A dial indicator for firing pins touches the pin with this replaceable contact point. It screws into a 4.46 mm spindle with a #4-48 thread 5.5 mm deep, and runs in a sleeve of 6 mm bore. At rest the spindle's end lies 5.6 mm behind the sleeve's reference face, and the contact face must stand 0.2 to 0.6 mm beyond that face. An ejector stands 2.5 mm into the sleeve; its near edge can come within 2.3 mm of the tip's axis. After 26.2 mm of inward travel the tip must stop against a bush of 4.5 mm bore. It is changed by hand with the sleeve taken off, meets hardened pins with up to 2 N, and 1,500 are needed a year.

Length comes first: 6 mm from the shoulder puts the face 0.4 mm proud.

The ejector allows a radius of 2.3 mm, so the end is 4 mm across, with 0.3 mm to spare. This slim part is 3.5 mm long and reaches 3.1 mm behind the reference face, past the ejector's 2.5 mm. Behind it a grip 5.5 mm across and 2.5 mm long is knurled for the fingers. It clears the sleeve by 0.25 mm all round, and its shoulder is wide enough to land on the 4.5 mm bush.

The stud is 4.5 mm long, short of the thread's end. A 1.2 mm relief under the shoulder lets it seat squarely.

It is turned from 16MnCr5. The face is case-hardened against wear and ground square, while the thread stays soft and tough. Nickel plating keeps off rust.

The part in FreeCAD (millimetres):

```python
"""Tip."""

from math import cos, radians, sin

import FreeCAD as App
import Part
from FreeCAD import Vector

INCH = 25.4


def polar(r, angle):
    return Vector(r * cos(radians(angle)), r * sin(radians(angle)), 0)


TIP_KNURL = (22, 0.25)
TIP_D, TIP_L, TIP_END_D, TIP_GRIP_L = 5.5, 6, 4, 2.5  # the slim end passes the ejector of a .223 bolt
UNF4 = 2.845
UNF4_PITCH = INCH / 48
STUD_L = 4.5
RELIEF = 1.2  # between a thread and its shoulder


def stud(major, pitch, length):
    """A threaded stud under z = 0, with its relief."""
    r, root = major / 2, major / 2 - 0.7 * pitch
    lead = r - root
    point = Part.makeCone(root, r, lead, Vector(0, 0, -length))
    thread = Part.makeCylinder(r, length - lead - RELIEF, Vector(0, 0, -length + lead))
    neck = Part.makeCylinder(root, RELIEF, Vector(0, 0, -RELIEF))
    return point.multiFuse([thread, neck])


def knurl(d, ridges, depth):
    """Outline of a straight knurl."""
    points = [polar(d / 2 - depth * (k % 2), 180 * k / ridges) for k in range(2 * ridges)]
    return Part.Face(Part.makePolygon(points + [points[0]]))


grip = knurl(TIP_D, *TIP_KNURL).extrude(Vector(0, 0, TIP_GRIP_L))
end = Part.makeCylinder(TIP_END_D / 2, TIP_L - TIP_GRIP_L, Vector(0, 0, TIP_GRIP_L))
end = end.makeChamfer(0.2, [e for e in end.Edges if e.BoundBox.ZMin > TIP_L - 0.01])

result = stud(UNF4, UNF4_PITCH, STUD_L).multiFuse([grip, end]).removeSplitter()
Part.show(result)
```
